- Operators of a wire-cutting machine hold a cut piece against this scale to check its length. It must read up to 400 mm in steps of 1 mm.
- It lies on the machine's sloping front face, which is flat painted steel, 418 mm wide.
- Measured up the slope from the case's front edge, the free strip runs from 3.3 to 31.5 mm. A bend lies below it and the control panel's opening above.
- Wire is 1 to 5 mm thick and is laid along the scale by hand; there is no other load.
- Dust and clippings are wiped off daily, and the marks must survive that.
- Yearly need: 500.

Marks that are wiped every day should be cut in, not printed. The laser engraves them in 0.8 mm aluminium 5052-H32 and also cuts the outline. Blue anodising comes afterwards, so it covers the grooves too.

There are 401 lines for 0 to 400 mm, each 0.2 mm wide and 0.3 mm deep, which leaves 0.5 mm of metal beneath. They are 2.5 mm long, with 4 mm at each half centimetre and 6 mm at each full one, so that they can be counted without numerals. All start at the lower edge, where a wire can be laid against them.

The strip is 412 × 11 mm. It stays 3 mm inside the case at each end, and the scale begins 6 mm from the strip's own end. A change of 20 K alters 400 mm by at most 400 × 20 × 0.000024 = 0.19 mm, well under one division.

Nothing pulls on it, so adhesive holds it and it has no holes.

The model, in FreeCAD:

```python
"""Ruler.

The origin is the middle of its underside, 9 mm up the slope from the case's front edge.
x runs to the right, y up the slope and z out of the face.
"""

import FreeCAD as App
import Part
from FreeCAD import Vector

RULER_L = 412
RULER_W = 11
RULER_T = 0.8
RULER_SCALE = 400
RULER_TICKS = [6, *[2.5] * 4, 4, *[2.5] * 4]  # their lengths through one centimetre

ruler = Part.makeBox(RULER_L, RULER_W, RULER_T, Vector(-RULER_L / 2, -RULER_W / 2, 0))
ticks = [
    Part.makeBox(
        0.2,
        RULER_W,
        0.6,
        Vector(k - RULER_SCALE / 2 - 0.1, RULER_TICKS[k % 10] - 1.5 * RULER_W, RULER_T - 0.3),
    )
    for k in range(RULER_SCALE + 1)
]

result = ruler.cut(ticks)
Part.show(result)
```
